In a two-axis camera gimbal, this arm turns with the roll motor and carries the pitch motor. The axes cross at the datum: roll along y (tail positive), pitch along x (right positive).

- Roll motor's turning face: y = 53, looking forward, with four M2 on a 12 mm circle at 45°.
- Pitch motor, 28 mm across: its base faces right at x = 42, with four M2.5 on a 19 mm circle at 45°.
- A fixed 6 mm pin, 19 mm below the roll axis, ends at y = 51. The arm must meet it at 32° of roll each way.
- A 6 mm pitch stop pin with an M3 thread stands beside the pitch motor at y = 15.6, z = 10.9.
- Within 12 mm of the roll axis' height, the cameras swing back to y = 41.
- They weigh 0.22 kg with their cradle, centred at x = −12. The arm's side may twist 0.05° per g.
- 150 a year.

I carry the cradle from one side only. A fork would need a second bearing in line with the motor, and would shut the cameras in.

The arm is an L of 5052 plate, laser-cut and bent once on a 9 mm inside radius. Its back lies on the roll motor's face, from y = 47 to 53, 6 mm clear of the swinging cameras.

The offset load twists the side: 0.22 × 9.81 × 57 = 123 N mm per g. At 22 × 6 mm that gives about 0.01° over 50 mm. A 3 mm plate would twist seven times as much, 0.07°, over the limit.

Two 6 mm horns grow from the back's 22 mm disc, and meet the roll pin at 32° each way. So the stop needs no extra piece. The side ends in a 32 mm disc that backs the pitch motor, with a lug for its stop pin. Screw holes are drilled after bending, which makes the two axes cross at the datum. Each motor seats on its face of the plate, so the axes are only as square as the bend: check its angle before drilling.

The model, in FreeCAD:

```python
"""Roll arm. The brief's datum, where the axes cross, is at x = 3, y = -152, z = 0 here. The arm's horns meet the roll pin; its lug carries the pitch stop pin."""

import math
import FreeCAD as App
import Part
from FreeCAD import Vector

SIDES = (1, -1)
M2 = 2
M25 = 2.5
M3 = 3
M4 = 4
CLEAR = {M2: 2.4, M25: 2.9, M3: 3.2, M4: 4.5}
LINK_T, LINK_BEND, STOP_T = 6, 9, 3  # the arm's thickness and inside bend radius; thickness of the stop disc on the pitch motor
PITCH_Y = -152
ROLL_X = 3  # the roll axis passes through the centre of what it carries
PITCH_VIEW, FRAME_TILT = (-20, 90), 27  # from the horizon, downward; the stops leave room for the airframe's tilt on top of that
ROLL_STOP, PITCH_STOPS = 32, (PITCH_VIEW[0] - FRAME_TILT, PITCH_VIEW[1] + FRAME_TILT)
STOP_PIN, STOP_RADIUS, STOP_LUG, HORN_W = (6, 25), 19, 10, 6  # a pin beside each motor meets two horns
GM_L = 23
GM_BASE_HOLES = 19
GM_BELL_HOLES = 12
ROLL_ARM_Y, ROLL_ARM_H, ROLL_PAD, PITCH_PAD = -105, 22, 22, 32
SIDE_X = 10
SIDE_T = 9
PITCH_MOTOR_X = SIDE_X + SIDE_T + STOP_T + GM_L
Z = Vector(0, 0, 1)


def polar(radius, degrees):
    return Vector(radius * math.cos(math.radians(degrees)), radius * math.sin(math.radians(degrees)), 0)


def cross(diameter):
    """Four places on a circle, at 45 degrees to the axes."""
    return [polar(diameter / 2, 45 + 90 * k) for k in range(4)]


PITCH_ANGLE = sum(PITCH_STOPS) / 2
PITCH_PIN = polar(STOP_RADIUS, PITCH_ANGLE)  # behind and over the pitch axis


def bent_strip():
    """The bent strip, from the roll axis round to the pitch axis."""
    inner_x, outer_x = PITCH_MOTOR_X, PITCH_MOTOR_X + LINK_T
    inner_y, outer_y = ROLL_ARM_Y, ROLL_ARM_Y + LINK_T
    z = -ROLL_ARM_H / 2
    centre = Vector(inner_x - LINK_BEND, inner_y - LINK_BEND, z)
    outer_r = LINK_BEND + LINK_T
    p1 = Vector(0, inner_y, z)
    p2 = Vector(0, outer_y, z)
    p3 = Vector(centre.x, outer_y, z)
    p4 = Vector(outer_x, centre.y, z)
    p5 = Vector(outer_x, PITCH_Y, z)
    p6 = Vector(inner_x, PITCH_Y, z)
    p7 = Vector(inner_x, centre.y, z)
    p8 = Vector(centre.x, inner_y, z)
    edges = [
        Part.LineSegment(p1, p2).toShape(),
        Part.LineSegment(p2, p3).toShape(),
        Part.Arc(p3, centre + polar(outer_r, 45), p4).toShape(),
        Part.LineSegment(p4, p5).toShape(),
        Part.LineSegment(p5, p6).toShape(),
        Part.LineSegment(p6, p7).toShape(),
        Part.Arc(p7, centre + polar(LINK_BEND, 45), p8).toShape(),
        Part.LineSegment(p8, p1).toShape(),
    ]
    return Part.Face(Part.Wire(edges)).extrude(Vector(0, 0, ROLL_ARM_H))


def tongue(degrees, width):
    """A round-ended tongue from an axis out to the stop radius."""
    p1 = Vector(0, -width / 2, 0)
    p2 = Vector(STOP_RADIUS, -width / 2, 0)
    p3 = Vector(STOP_RADIUS, width / 2, 0)
    p4 = Vector(0, width / 2, 0)
    edges = [
        Part.LineSegment(p1, p2).toShape(),
        Part.Arc(p2, Vector(STOP_RADIUS + width / 2, 0, 0), p3).toShape(),
        Part.LineSegment(p3, p4).toShape(),
        Part.LineSegment(p4, p1).toShape(),
    ]
    solid = Part.Face(Part.Wire(edges)).extrude(Vector(0, 0, LINK_T))
    return solid.rotated(Vector(0, 0, 0), Z, degrees)


def horned_disc(across, middle, swing):
    """A disc with two horns, between which the stop pin has `swing` degrees each side of `middle`."""
    spread = swing + math.degrees(math.asin((STOP_PIN[0] + HORN_W) / 2 / STOP_RADIUS))
    # only the sector past the strip's end is needed; the rest of the disc lies within the strip
    sector = Part.makeCylinder(across / 2, LINK_T, Vector(0, 0, 0), Z, 160)
    parts = [sector.rotated(Vector(0, 0, 0), Z, 100)]
    for side in SIDES:
        parts.append(tongue(middle + side * spread, HORN_W))
    return parts


# each plate is drawn about its own axis, with its thickness along z
back = App.Placement(Vector(ROLL_X, ROLL_ARM_Y + LINK_T, 0), App.Rotation(Vector(1, 0, 0), 90)).toMatrix()
right = App.Placement(Vector(PITCH_MOTOR_X, PITCH_Y, 0), App.Rotation(Vector(1, 1, 1), 120)).toMatrix()

plates = [s.transformed(back) for s in horned_disc(ROLL_PAD, -90, ROLL_STOP)]
plates.append(Part.makeCylinder(PITCH_PAD / 2, LINK_T).transformed(right))
plates.append(tongue(PITCH_ANGLE, STOP_LUG).transformed(right))
arm = bent_strip().multiFuse(plates).removeSplitter()

holes = []
for plane, circle, screw, eye in ((back, GM_BELL_HOLES, M2, 4.5), (right, GM_BASE_HOLES, M25, 7)):
    holes.append(Part.makeCylinder(eye / 2, LINK_T).transformed(plane))
    for at in cross(circle):
        holes.append(Part.makeCylinder(CLEAR[screw] / 2, LINK_T, at).transformed(plane))
holes.append(Part.makeCylinder(CLEAR[M3] / 2, LINK_T, PITCH_PIN).transformed(right))

result = arm.cut(holes)
Part.show(result)
```
